- Closes the back of a contact housing in a mains adapter, before PVC is moulded behind it. No melt may reach the contacts.
- Datum: the joint face on the housing, on the plug's axis; x across, y up.
- Housing: 21 x 13.1 mm with bevelled upper corners. Its three round-ended pockets, 5.1 mm wide and 6.6 mm high, centre on (-7, -1.75), (0, 2.25) and (7, -1.75). Two round holes, 2.4 mm across for their first 3.3 mm, lie at (-4.7, 4) and (4.7, 4).
- Insulated wires, 2.6 mm across, pass at (-7, 0.1), (0, 4.1) and (7, 0.1). They are threaded by hand from the contact side.
- Behind, the middle wire runs level, the left one crosses level below it, and the right one dips under both. They mustn't touch. On the middle, a pin's tail begins 11.6 mm back.
- In each pocket the contact's side walls begin 4.3 mm inside the housing and reach 1.45 mm below mid-height. Nearer the joint face, the contact stays 0.95 mm above mid-height. An entering blade pushes them back with up to 17 N.
- Yearly need: 200,000.

Sealing on the wires and gripping the housing both need a plastic that gives without cracking, so the cap is nylon, PA6 V0. It is moulded in a tool that opens straight, with no undercut.

The plate is 2 mm thick and has the housing's outline. Its wire holes are 2.4 mm, so they squeeze the 2.6 mm insulation and stop the melt. A countersink on the contact side helps threading.

Two square pegs measure 2.6 mm over their corners. Only the corners crush in the 2.4 mm holes, which keeps the pressing force low. Both pegs sit above the axis, so the cap fits one way only.

Three tongues reach 4.2 mm into the pockets, below the wires. They stop the contacts' side walls after 0.1 mm, so a push doesn't load the wire joints.

Behind the plate two shelves, 2.4 mm wide and 7 mm long, stand at heights of 2.1 and -1.9 mm, between the three wires where they cross. They end 9 mm back, clear of the pin.

The part in FreeCAD (millimetres):

```python
"""Rear cap."""

from math import cos, radians, sin, sqrt, tan

import FreeCAD as App
import Part
from FreeCAD import Vector

PITCH, EARTH_OFF = 14, 4
POLES = [(-PITCH / 2, -EARTH_OFF / 2), (0, EARTH_OFF / 2), (PITCH / 2, -EARTH_OFF / 2)]
DRAFT = 0.6
NOSE_W = 23
NOSE_H = 15.7
NOSE_BEVEL_R = 4.5
NOSE_R = 2.5
BARREL_L = 3
BARREL_GAP = 0.8
CHANNEL_REAR = -BARREL_L - BARREL_GAP
SKIN = 1.3
FLANK_SKIN = 1
HOUSING_BEVEL = 4.5
POCKET_W = 5.1
POCKET_H = 6.6
POCKET_UP = 0.25
CONTACT_IN = 0.5
TONGUE_Z = 0.4
PLAY = 0.1
SEAT_D, PEG_L, PEG_CRUSH, LEAD, PEGS, CAP_T = 2.4, 3, 0.2, 0.3, [(-4.7, 4), (4.7, 4)], 2
SHELF_W, SHELF_T, SHELF_L, SHELVES = 2.4, 1.1, 7, [(0, 2.1), (0, -1.9)]
SEAL_D = 2.4
WIRE_UP = 2.1
WIRE_AT = [(x, z + WIRE_UP) for x, z in POLES]


def drafted(outline, length):
    """Solid from z = 0 to length; outline(inset) gives the wire moved inwards by inset."""
    inset = abs(length) * tan(radians(DRAFT))
    end = outline(inset).translated(Vector(0, 0, length))
    return Part.makeLoft([outline(0), end], True, True)


def rounded_polygon(points, radii):
    arcs = []
    for i, (p, r) in enumerate(zip(points, radii)):
        a = (points[i - 1] - p).normalize()
        b = (points[(i + 1) % len(points)] - p).normalize()
        half = a.getAngle(b) / 2
        reach = r / tan(half)
        middle = p + (a + b).normalize() * (r / sin(half) - r)
        arcs.append((p + a * reach, middle, p + b * reach))
    edges = []
    for i, arc in enumerate(arcs):
        edges.append(Part.Arc(*arc).toShape())
        edges.append(Part.LineSegment(arc[2], arcs[(i + 1) % len(arcs)][0]).toShape())
    return Part.Wire(edges)


def six_sided(w, h, bevel, r_bevel, r_square):
    """The keyed outline of the coupler."""
    half = [(w / 2, -h / 2), (w / 2, h / 2 - bevel), (w / 2 - bevel, h / 2)]
    points = half + [(-x, y) for x, y in half[::-1]]
    radii = [r_square] + 4 * [r_bevel] + [r_square]
    return rounded_polygon([Vector(x, y, 0) for x, y in points], radii)


def housing_outline(inset):
    return six_sided(
        NOSE_W - 2 * FLANK_SKIN - 2 * inset,
        NOSE_H - 2 * SKIN - 2 * inset,
        HOUSING_BEVEL - (2 - sqrt(2)) * inset,
        NOSE_BEVEL_R - SKIN - inset,
        NOSE_R - FLANK_SKIN - inset,
    )


def cap_plate():
    return drafted(housing_outline, -CAP_T)


def shelf_outline(x, y, inset):
    r = SHELF_T / 2 - inset
    s = (SHELF_W - SHELF_T) / 2
    a, b = Vector(x - s, y - r, 0), Vector(x + s, y - r, 0)
    c, d = Vector(x + s, y + r, 0), Vector(x - s, y + r, 0)
    return Part.Wire([
        Part.LineSegment(a, b).toShape(),
        Part.Arc(b, Vector(x + s + r, y, 0), c).toShape(),
        Part.LineSegment(c, d).toShape(),
        Part.Arc(d, Vector(x - s - r, y, 0), a).toShape(),
    ])


def shelves():
    """They keep the three wires apart where these cross."""
    return [
        drafted(lambda inset: shelf_outline(x, y, inset), -SHELF_L).translated(Vector(0, 0, -CAP_T))
        for x, y in SHELVES
    ]


def pegs():
    """Square pegs: only their corners crush in the round seats, like a knurl."""
    side = (SEAT_D + PEG_CRUSH) / sqrt(2)
    solids = []
    for x, y in PEGS:
        peg = Part.makeBox(side, side, PEG_L, Vector(x - side / 2, y - side / 2, 0))
        top_edges = [e for e in peg.Edges if e.BoundBox.ZMin > PEG_L / 2]
        solids.append(peg.makeChamfer(LEAD, top_edges))
    return solids


def tongue_outline(x, z, inset):
    r = POCKET_W / 2 - PLAY - inset
    top = z + TONGUE_Z - inset
    low = z + POCKET_UP - (POCKET_H - POCKET_W) / 2
    a, b = Vector(x - r, top, 0), Vector(x - r, low, 0)
    c, d = Vector(x + r, low, 0), Vector(x + r, top, 0)
    return Part.Wire([
        Part.LineSegment(a, b).toShape(),
        Part.Arc(b, Vector(x, low - r, 0), c).toShape(),
        Part.LineSegment(c, d).toShape(),
        Part.LineSegment(d, a).toShape(),
    ])


def tongue(x, z):
    return drafted(lambda inset: tongue_outline(x, z, inset), CONTACT_IN - CHANNEL_REAR - PLAY)


def wire_hole(x, y):
    sink = LEAD / tan(radians(60 / 2))
    hole = Part.makeCylinder(SEAL_D / 2, CAP_T, Vector(x, y, -CAP_T))
    return hole.fuse(Part.makeCone(SEAL_D / 2, SEAL_D / 2 + LEAD, sink, Vector(x, y, -sink)))


def make_cap():
    """z = 0 is the face that lies on the housing."""
    # tongues pass under the crimps and stop the contacts' walls when a blade is pushed in
    tongues = [tongue(x, z) for x, z in POLES]
    cap = cap_plate().multiFuse(shelves() + pegs() + tongues)
    # these squeeze the insulation, and keep the melt out of the pockets
    for x, y in WIRE_AT:
        cap = cap.cut(wire_hole(x, y))
    return cap.removeSplitter()


result = make_cap()
Part.show(result)
```
